A granite measuring table, 90 mm thick, needs M10 threads: 17 in its lapped top for fixture clamps, and two underneath for screws that hold the table down. Please design one insert for both.

The holes in the stone will be bored to suit you, up to 25 mm wide and 35 mm deep; the nearest edge of the stone is 45 mm from a hole's centre. Nothing may stand above the lapped face, since work is slid across it. The two underneath carry a steady pull of 1,150 N for the life of the machine, on a screw that enters 19 mm. Those on top see coolant, and clamps that are tightened and released daily. Volume: 3,800 a year.

Stone can't be tapped, and an expanding plug could crack it, so the insert is a plain sleeve that is bonded in. It is turned from stainless bar because coolant reaches it.

It measures 19 mm across and 25 mm long, with M10 through its whole length. The steady pull spreads over π x 19 x 25 = 1,490 mm² of adhesive, only 0.8 MPa. Two grooves, 2 mm wide and 1 mm deep, key the adhesive, so that the insert can't creep out even where the bond to the metal is poor. A 1 mm chamfer at the lower end leads it into the hole.

The hole is bored 19.2 mm wide and 25.3 mm deep, which leaves a 0.1 mm bond line and sets the insert 0.3 mm below the lapped face. The thread is open at the bottom: it must be plugged during bonding, and a clamp screw that is too long would press on the stone.

The part in FreeCAD (millimetres):

```python
"""Table insert."""

import FreeCAD as App
import Part
from FreeCAD import Vector

LEAD_IN = 0.5
INSERT_D = 19
INSERT_L = 25
INSERT_KEYS = (-8, -16)


def ring(outer, inner, z, height):
    """A ring about z, standing on height z."""
    base = Vector(0, 0, z)
    return Part.makeCylinder(outer, height, base).cut(Part.makeCylinder(inner, height, base))


r = INSERT_D / 2
part = Part.makeCylinder(r, INSERT_L, Vector(0, 0, -INSERT_L))
top = [e for e in part.Edges if abs(e.CenterOfMass.z) < 1e-4]
part = part.makeChamfer(LEAD_IN, top)
bottom = [e for e in part.Edges if abs(e.CenterOfMass.z + INSERT_L) < 1e-4]
part = part.makeChamfer(1, bottom)
part = part.cut(Part.makeCylinder(5, INSERT_L + 2, Vector(0, 0, -INSERT_L - 1)))
for z in INSERT_KEYS:  # keys for the adhesive
    part = part.cut(ring(r + 1, r - 1, z - 2, 2))

result = part
Part.show(result)
```
